One moving link inside a toy bird, drawn 12° by a coil, works beak, tail and both wings. Datum: its pivot on the bird's seam; x to the rear, z up; mm.

- Sockets: 1.8 across, mouths 2.7 apart, bottoms 12.0. The right shell closes over it unseen.
- Beak lever: pivot (-14.8, 11.4), fork 2.0 wide, at rest round (-9.9, 6.1).
- Tail lever: pivot (16.8, -6.7), fork 2.0 wide, at rest round (10.6, -3.0). It stops on the shells at both ends of the stroke.
- Wing fingers: 1.05 to 2.35 off the seam each side, tops at (5.3, -1.1), to be pushed down 1.1, square to a back that slopes 27° down to the rear.
- Magnet: 5 x 3, to be carried. The coil's face is centred on (-4.7, -4.7), its axis rising 34° forward. At full stroke the magnet faces it squarely, 0.5 away.
- About 0.12 mN m on tired cells; no oil. 400,000 a year.

With 0.12 mN m to work with, friction and weight decide. Acetal runs dry against the shells, and one moulding replaces a shaft, arms and pins.

The pivot pins are 1.5 mm, loose in their sockets, and the right one is pointed to find its socket. Arms 1.5 mm thick taper toward 1 mm at the beak and tail. Each ends in a 1.7 mm cross pin, on radii of 11.6 and 11 mm, which turn 12° into 19° at the beak and 18° at the tail. A longer pin, 5.8 mm, lies over both wing fingers.

The magnet sits in a cup on a 6.5 mm arm and moves 1.4 mm. The cup's bore is 0.06 mm tight, and its rim is moulded straight, then folded hot over the magnet's edge, so no glue can fail. The folded rim stands 0.3 mm proud, which leaves 0.2 mm to the coil while the pins are centred. Play can take 0.15 mm of that at the pivot and 0.09 mm through the tail's fork, so the rim may tap the coil lightly once the 12° are done.

The mould parts flat, with a side pin for the cup.

The part in CadQuery (millimetres):

```python
"""Rocker, in the bird's own frame: its pivot is at x = 24, z = 15, and the seam is y = 0."""

import math
import cadquery as cq

PLAY = 0.2  # chamfer on the left pivot pin's end
BEAK_AT, ROCKER_AT, TAIL_AT = (9.2, 26.4), (24, 15), (40.8, 8.3)
STROKE, BEAK_ARM, TAIL_ARM = 12, 11.6, 11
PIVOT_D = 1.5
HUB_D = 3
LEVER_T = 1.5
HUB_HALF, PIVOTS = 1.2, {BEAK_AT: (3.7, 3.9), ROCKER_AT: (5.8, 6), TAIL_AT: (2.5, 2.7)}  # ends of hub, pin and socket
FUNNEL = 0.45  # on the pins that point up from the open left shell, and on the right shell's sockets that find them
DRIVE_PIN_D = 1.7
DRIVE_PIN_L = 2.6
ARM_ROOT, ARM_NECK, MAGNET_GRIP, LIP_W, LIP_T = 2, 1, 0.06, 0.4, 0.3
MAGNET_D = 5
MAGNET_H = 3
MAGNET_ARM = 6.5
MAGNET_ANGLE = -112
MAGNET_LEAD = 0.8
CUP_WALL = 0.9
BACK_SLOPE = -27
WING_ALONG = 5.2
WING_UP = 2.2
FINGER_AT = (3.5, -1.45)
FINGER_R = 0.65
WING_PIN_L = 5.8


def toward(at, length, angle):
    return (at[0] + length * math.cos(math.radians(angle)), at[1] + length * math.sin(math.radians(angle)))


def bearing(a, b):
    return math.degrees(math.atan2(b[1] - a[1], b[0] - a[0]))


BEAK_DRIVE = toward(ROCKER_AT, BEAK_ARM, bearing(ROCKER_AT, BEAK_AT) + STROKE / 2)
TAIL_DRIVE = toward(ROCKER_AT, TAIL_ARM, bearing(ROCKER_AT, TAIL_AT) + STROKE / 2)
WING_AT = toward(toward(ROCKER_AT, WING_ALONG, BACK_SLOPE), WING_UP, BACK_SLOPE + 90)
WING_PIN_UP = WING_UP + FINGER_AT[1] + FINGER_R + DRIVE_PIN_D / 2
WING_DRIVE = toward(WING_AT, WING_PIN_UP - WING_UP, BACK_SLOPE + 90)


def facing(at, angle, y=0):
    """A plane across the bird through at, whose normal lies along the seam at angle."""
    way = toward((0, 0), 1, angle)
    return cq.Plane(origin=(at[0], y, at[1]), xDir=(0, 1, 0), normal=(way[0], 0, way[1]))


MAGNET_AT = toward(toward(ROCKER_AT, MAGNET_ARM, MAGNET_ANGLE), MAGNET_LEAD, MAGNET_ANGLE - 90)
MAGNET_FACE = facing(MAGNET_AT, MAGNET_ANGLE - 90)


def pivot(at):
    """A lever's hub with its two pins; the right one is pointed."""
    return (
        cq.Workplane("XZ", origin=(at[0], 0, at[1]))
        .circle(HUB_D / 2)
        .extrude(HUB_HALF, both=True)
        .circle(PIVOT_D / 2)
        .extrude(PIVOTS[at][0], both=True)
        .faces("<Y")
        .chamfer(PLAY)
        .faces(">Y")
        .chamfer(FUNNEL)
    )


def arm(end, width):
    """A tapered arm from the rocker's pivot to end."""
    way = toward((0, 0), 1, bearing(ROCKER_AT, end))
    reach = math.dist(ROCKER_AT, end)
    plane = cq.Plane(origin=(ROCKER_AT[0], 0, ROCKER_AT[1]), xDir=(way[0], 0, way[1]), normal=(0, -1, 0))
    return (
        cq.Workplane(plane)
        .polyline([(0, -ARM_ROOT / 2), (reach, -width / 2), (reach, width / 2), (0, ARM_ROOT / 2)])
        .close()
        .extrude(LEVER_T / 2, both=True)
    )


def make_rocker(staked=True):
    """The rim of its cup is moulded straight, and staked hot over the magnet."""
    cup_at = toward(MAGNET_AT, -(MAGNET_H + CUP_WALL) / 2, MAGNET_ANGLE - 90)
    outer, bore = MAGNET_D / 2 + CUP_WALL, (MAGNET_D - MAGNET_GRIP) / 2
    inner = bore - LIP_W if staked else bore
    lip = LIP_T * (outer ** 2 - (bore - LIP_W) ** 2) / (outer ** 2 - inner ** 2)

    arms = (
        arm(BEAK_DRIVE, ARM_NECK)
        .union(arm(TAIL_DRIVE, ARM_NECK))
        .union(arm(WING_DRIVE, LEVER_T))
        .union(arm(cup_at, ARM_ROOT))
    )
    drive_pins = (
        cq.Workplane("XZ")
        .pushPoints([BEAK_DRIVE, TAIL_DRIVE])
        .circle(DRIVE_PIN_D / 2)
        .extrude(DRIVE_PIN_L / 2, both=True)
    )
    wing_pin = cq.Workplane("XZ").moveTo(*WING_DRIVE).circle(DRIVE_PIN_D / 2).extrude(WING_PIN_L / 2, both=True)
    return (
        arms.union(pivot(ROCKER_AT))
        .union(drive_pins)
        .union(wing_pin)
        .union(cq.Workplane(MAGNET_FACE).circle(outer).extrude(-(MAGNET_H + CUP_WALL)))
        .cut(cq.Workplane(MAGNET_FACE).circle(bore).extrude(-MAGNET_H))
        .union(cq.Workplane(MAGNET_FACE).circle(outer).circle(inner).extrude(lip))
    )


result = make_rocker()
```
